A robot's lidar stands above its hood on a short support that stays in place when the lidar is changed.

Datum: support's foot z = 0, lidar axis x = y = 0, y forward; mm.

- Below: a sheet bridge with four 4.5 mm holes on a 90 mm circle at 45 degrees, screws from underneath.
- Above: the lidar's plate, 100 across, with its shoulder at z 52. Under it hang a spigot 79.88 across and 13 long, and two 4 mm dowels at x ±44.45, 6 long.
- The spigot has two M4 cross threads, 6.5 under the shoulder, at 65 and 115 degrees from the x axis. Only the front is within reach of a key.
- The hood has a round hole of 106 and is lowered or slid over the support.
- Lidar and plate: 1.0 kg, 3 g.
- Visible, wiped with disinfectant. 200 a year.

A plain ring does this job, so I turn it from 6061 tube: 100 mm outside, like the plate above, 80 mm bore for the spigot, 52 mm high. Bore and top are turned in one setting, with the faced foot against the chuck: the top is then square to the bore and parallel to the foot, which keeps the lidar level. The hood's hole clears it by 3 mm all round.

The 10 mm wall comes from the screws. Four blind M4 threads rise from the foot in the middle of the wall, with 3 mm of metal on either side and 11 mm of thread.

Spigot and dowels share the locating: the bore centres the plate and the dowels set its direction. Their holes are 4.2 mm, so they drop in by hand, and 7 mm deep for 6 mm of dowel.

Two 4.5 mm cross holes in front, at z 45.5, let the plate's screws in from where a key can reach. The load is about 30 N and decides nothing. Black anodising covers the visible face.

The model, in build123d:

```python
"""Lidar pedestal. Screwed to the bridge on the bench; the hood slides over it, and its front then stands out of the hood."""

from math import cos, radians, sin
from build123d import *

LIDAR_Z = 710
LIDAR_DOWELS = 88.9
SHEET = 2
HEAD_TOP = 652
PEDESTAL_D, PEDESTAL_BORE, PEDESTAL_PCD = 100, 80, 90
PLATE_T = 6
PLATE_SPIGOT = 13
PLATE_SCREW_ANGLES = (65, 115)
CLEAR = {3: 3.4, 4: 4.5, 5: 5.5, 6: 6.6, 8: 9}
PITCH = {3: 0.5, 4: 0.7, 5: 0.8, 6: 1, 8: 1.25}
DOWEL_SLIP = 4.2
DOWEL_DEPTH = 6
BLIND = {3: (10, 12), 4: (11, 13)}  # depth of thread and of drill
SIDES = (-1, 1)
CUT = Mode.SUBTRACT
UP = (Align.CENTER, Align.CENTER, Align.MIN)


def polar(r, angle):
    return r * cos(radians(angle)), r * sin(radians(angle))


def ring_of(pcd, count, start=0):
    return [polar(pcd / 2, start + 360 * k / count) for k in range(count)]


def pair(dx, at=(0, 0)):
    return [(at[0] + i * dx / 2, at[1]) for i in SIDES]


def facing(at, way, x=None):
    """A place whose z points along way."""
    return Location(Plane(origin=at, z_dir=way, x_dir=x))


def disc(d, z0, z1, mode=Mode.ADD):
    with Locations((0, 0, z0)):
        Cylinder(d / 2, z1 - z0, align=UP, mode=mode)


def pierce(plane, points, d, reach=SHEET + 1):
    """Holes square to a plane, reach deep to both sides of it."""
    with Locations(plane), Locations(*points):
        Cylinder(d / 2, 2 * reach, mode=CUT)


def blind_thread(size, z):
    """A tapped hole that rises from z."""
    for d, depth in zip((size, size - PITCH[size]), BLIND[size]):
        disc(d, z, z + depth, CUT)


def outline(*points, r=0):
    """A polygon with its corners rounded by r, or by the third number of a point."""
    with BuildSketch() as sketch:
        Polygon(*(p[:2] for p in points), align=None)
        for p in points:
            if radius := p[2] if len(p) > 2 else r:
                fillet(sketch.vertices().sort_by_distance((*p[:2], 0))[0], radius)
    return sketch.sketch


def turned(*points):
    """Half section (radius, z) of a piece that is round about z."""
    return Plane.XZ * outline(*points)


PEDESTAL_SCREWS = ring_of(PEDESTAL_PCD, 4, 45)
PEDESTAL_H = LIDAR_Z - PLATE_T - HEAD_TOP


def plate_screws(r, top):
    """Places of the lidar plate's screws at radius r, under the pedestal's top; z points outward."""
    return [facing((*polar(r, angle), top - PLATE_SPIGOT / 2), (*polar(1, angle), 0)) for angle in PLATE_SCREW_ANGLES]


rim, bore = PEDESTAL_D / 2, PEDESTAL_BORE / 2
with BuildPart() as pedestal:
    revolve(turned((bore, 0.5), (bore + 0.5, 0), (rim - 0.5, 0), (rim, 0.5), (rim, PEDESTAL_H - 0.5), (rim - 0.5, PEDESTAL_H), (bore + 0.8, PEDESTAL_H),
                   (bore, PEDESTAL_H - 0.8)))
    with Locations(*PEDESTAL_SCREWS):
        blind_thread(4, 0)
    pierce(Plane.XY.offset(PEDESTAL_H), pair(LIDAR_DOWELS), DOWEL_SLIP, DOWEL_DEPTH + 1)
    for place in plate_screws(rim, PEDESTAL_H):
        pierce(Plane(place), [(0, 0)], CLEAR[4], rim - bore + 1)

result = pedestal.part
```
